We join a robot's upright leg to a flat plywood foot with a pair of brackets, one on each side of the leg. I need that bracket, forty a year.

Take the middle of the leg, on top of the foot, as datum; x runs along the foot.
- The leg's side face is 7.5 mm from the middle. M4 bolts cross the leg at x = ±30, 9 mm up.
- The foot is 196 mm long and 12 mm thick. Its M4 holes are at x = ±16 and ±92, 16 mm from the middle. On one side the foot ends 30 mm from the middle.
- Under the holes at ±92 are the bars that stand on the floor.

The leg brings down 80 N, of which up to 49 N can go to one end of the foot. A sideways push on the robot adds 13 N m of roll between leg and foot. One bracket should fit either side.

The bracket has to hold the leg square and also carry its weight out to the ends of a thin wooden foot. A stock angle does both when it runs the foot's full length.

I choose 15 x 15 x 2 mm in 6063-T6, sawn to 196 mm. Four 4.5 mm holes lie 8.5 mm from the heel, which leaves a 7.6 mm screw head about equal room from the upright flange and the edge. Two more in the upright flange take the bolts through the leg. The pattern is symmetrical, so one piece fits both sides.

Along the foot, 49 N acts 62 mm beyond the leg's bolt, shared by two angles. At the bolt hole that gives about 19 MPa.

In roll, 13 N m over the 32 mm between the two rows of foot bolts is about 410 N. Four bolts share it. Drilling in a jig is enough at this number.

The part in OpenSCAD (millimetres):

```openscad
// Ankle angle. Its heel lies on y = 0, the leg's side face, 7.5 mm from the leg's middle; x and z are the brief's.

$fn = 96;

M4_CLEAR = 4.5;
ANGLE = 15;  // stock aluminium angle
ANGLE_T = 2;
FOOT_L = 196;
BAR = 12;
BAR_X = (FOOT_L - BAR) / 2;
FLANGE_HOLE = 8.5;
FLANGE_BOLT_X = 16;
ANKLE_BOLT_X = 30;
ANKLE_BOLT_Z = 9;
FLANGE_BOLTS_X = [-BAR_X, -FLANGE_BOLT_X, FLANGE_BOLT_X, BAR_X];
eps = 0.01;

module angle_section() {
    square([ANGLE, ANGLE_T]);
    square([ANGLE_T, ANGLE]);
}

module bolt_hole() {
    translate([0, 0, -eps])
        cylinder(h = ANGLE_T + 2 * eps, d = M4_CLEAR);
}

difference() {
    rotate([90, 0, 90])
        linear_extrude(height = FOOT_L, center = true)
            angle_section();

    for (x = FLANGE_BOLTS_X)
        translate([x, FLANGE_HOLE, 0])
            bolt_hole();

    for (side = [-1, 1])
        translate([side * ANKLE_BOLT_X, 0, ANKLE_BOLT_Z])
            rotate([-90, 0, 0])
                bolt_hole();
}
```
